A pulley shaft runs in two ball bearings of 12 x 28 x 8 that share one 28 mm bore. The part wanted here keeps their outer rings 8 mm apart. The flat faces of those rings run from 22.6 to 28 mm diameter. Inside it, a second spacer of 16 mm outside diameter and 8 mm length turns with the shaft at 300 rpm. The pair and the shaft are put together first and then slide into the bore as one. The stack has 0.1 mm of end play, so there is no clamping force. Each year 120 are used, in a dry hall.

What counts is the length: 8 mm, matched to the inner spacer. A longer one would load the bearings endwise, and a shorter one would add end play, so both are turned from the same alloy and faced to the same stop.

The outside is 27.8 mm. That leaves 0.1 mm all round in the bore, so the spacer follows the bearings in without jamming. The 24 mm inside diameter rests on the rings' flat faces, clear of their seals, and stays 4 mm away from the turning spacer.

The wall is thus 1.9 mm, plenty for a ring that only keeps a distance. It is turned from 6061-T6 bar and parted off, with both faces square to the axis.

The model, in FreeCAD:

```python
"""Bearing spacer."""

import FreeCAD as App
import Part
from FreeCAD import Vector

BEARING_D = 28
SPACER_L = 8
HOUSING_BORE = BEARING_D - 4
SPACER_D = BEARING_D - 0.2
UP = Vector(0, 0, 1)


def rod(d, z):
    return Part.makeCylinder(d / 2, abs(z[1] - z[0]), Vector(0, 0, min(z)), UP)


outside = SPACER_D
inside = HOUSING_BORE
length = SPACER_L

ring = rod(outside, (0, length)).cut(rod(inside, (0, length)))

result = ring
Part.show(result)
```
